This part closes an empty 2U space at the front of a 19-inch rack, blocking warm air and hands. It carries no equipment.

Positions are from the centre of the space, seen from the front.

- Space: 88.9 mm high. Finished part: 482.6 ± 0.4 mm wide, at most 88.1 mm high.
- Posts: flat front faces, with a 450 mm opening between them. Anything behind those faces must pass through it and reach back no more than 15 mm.
- Fixings: two M6 screws, 232.55 mm left and right and 6.35 mm above centre, with 12.4 mm heads. Their spacing varies by ± 1.6 mm.
- Each screw clamps the part with about 2,500 N against the 0.4 mm thick hooks of its nut, which lie on the post's face.
- Load: 50 N hand push in the middle; less than 1.5 mm of bending, no set.
- Mass: under 600 g.
- Dry indoor use; black, no bare metal.
- 30,000 a year.

The push acts on a 465.1 mm span, where flat steel would have to be 3.6 mm thick and weigh 1.2 kg. I fold back both long edges of 1.21 mm DC01 sheet instead. At 13 mm deep, the section has about 1,290 mm⁴; the span bends 0.39 mm and the panel weighs about 0.5 kg. The flat ends add some bending, to be tested.

The flanges are 442 mm long, 4 mm clear of each post. The face runs on as flat ears, parted from the flanges by 2 mm reliefs that reach past the bends.

Slots of 10 × 7 mm let the M6 screws follow the posts' spacing and stay narrower than the heads. The ears are 87.8 mm high, which leaves room for powder coat; the flanges measure 87.6 mm across, to allow for bend scatter.

At this volume a compound die cuts the blank in one stroke, so the ears' corners get 0.8 mm radii. Two brake bends follow.

The model, in OpenSCAD:

```openscad
// Panel.

$fn = 96;

WIDTH = 482.6;
HEIGHT = 87.8;  // over the ears: 88 with the coat, in a space of 88.9
CHANNEL = 87.6;  // over the flanges, with room for the scatter of two bends
DEPTH = 13;
SHEET = 1.21;  // 18 gauge
BEND_R = 1.2;  // inside radius
FLANGE_L = 442;  // passes the opening of 450 between the posts
FLANGE_CHAMFER = 3.5;
CHAMFER_R = 2;
RELIEF_W = 2;
RELIEF_DEPTH = 3;  // reaches half a thickness past the bend
CORNER_R = 0.8;
SLOT_L = 10;  // for M6
SLOT_W = 7;
SLOT_PITCH = 465.1;  // EIA-310 hole centres across the rack
SLOT_OFFSET = 6.35;  // EIA-310: the third of the six holes in 2U
SLOTS = [for (side = [-1, 1]) [side * SLOT_PITCH / 2, SLOT_OFFSET]];

eps = 0.01;

// Section with rounded top corners, from y = bottom up to y = top
module arch(width, bottom, top, r) {
    hull() {
        translate([-width / 2, bottom])
            square([width, top - r - bottom]);
        for (side = [-1, 1])
            translate([side * (width / 2 - r), top - r])
                circle(r);
    }
}

// Side view of the flanges; the top runs past the face
module flange_outline() {
    x = FLANGE_L / 2;
    top = DEPTH + CHAMFER_R + eps;
    offset(r = CHAMFER_R)
        offset(delta = -CHAMFER_R)
            polygon([
                [-x, top],
                [-x, FLANGE_CHAMFER],
                [-x + FLANGE_CHAMFER, 0],
                [x - FLANGE_CHAMFER, 0],
                [x, FLANGE_CHAMFER],
                [x, top]
            ]);
}

// Channel: the two flanges and their bends
module channel() {
    intersection() {
        rotate([90, 0, 90])
            linear_extrude(FLANGE_L + 2 * eps, center = true)
                difference() {
                    arch(CHANNEL, -eps, DEPTH, BEND_R + SHEET);
                    arch(CHANNEL - 2 * SHEET, -2 * eps, DEPTH - SHEET, BEND_R);
                }
        rotate([90, 0, 0])
            linear_extrude(CHANNEL + 2 * eps, center = true)
                flange_outline();
    }
}

module slot(length, width) {
    hull()
        for (side = [-1, 1])
            translate([side * (length - width) / 2, 0])
                circle(d = width);
}

// Sheet with rounded ears, open between them down to the relief centres
module blank() {
    offset(r = CORNER_R)
        offset(delta = -CORNER_R)
            difference() {
                square([WIDTH, HEIGHT], center = true);
                for (side = [-1, 1])
                    translate([0, side * CHANNEL / 2])
                        square([FLANGE_L + 2 * RELIEF_W, 2 * RELIEF_DEPTH - RELIEF_W], center = true);
            }
}

// Face and ears, with the bend reliefs and screw slots
module face() {
    translate([0, 0, DEPTH - SHEET])
        linear_extrude(SHEET)
            difference() {
                blank();
                for (y = [-1, 1]) {
                    translate([0, y * CHANNEL / 2])
                        square([FLANGE_L, 2 * (BEND_R + SHEET)], center = true);
                    for (x = [-1, 1])
                        translate([
                            x * (FLANGE_L + RELIEF_W) / 2,
                            y * (CHANNEL / 2 - RELIEF_DEPTH + RELIEF_W / 2)
                        ])
                            circle(d = RELIEF_W);
                }
                for (p = SLOTS)
                    translate(p)
                        slot(SLOT_L, SLOT_W);
            }
}

union() {
    channel();
    face();
}
```
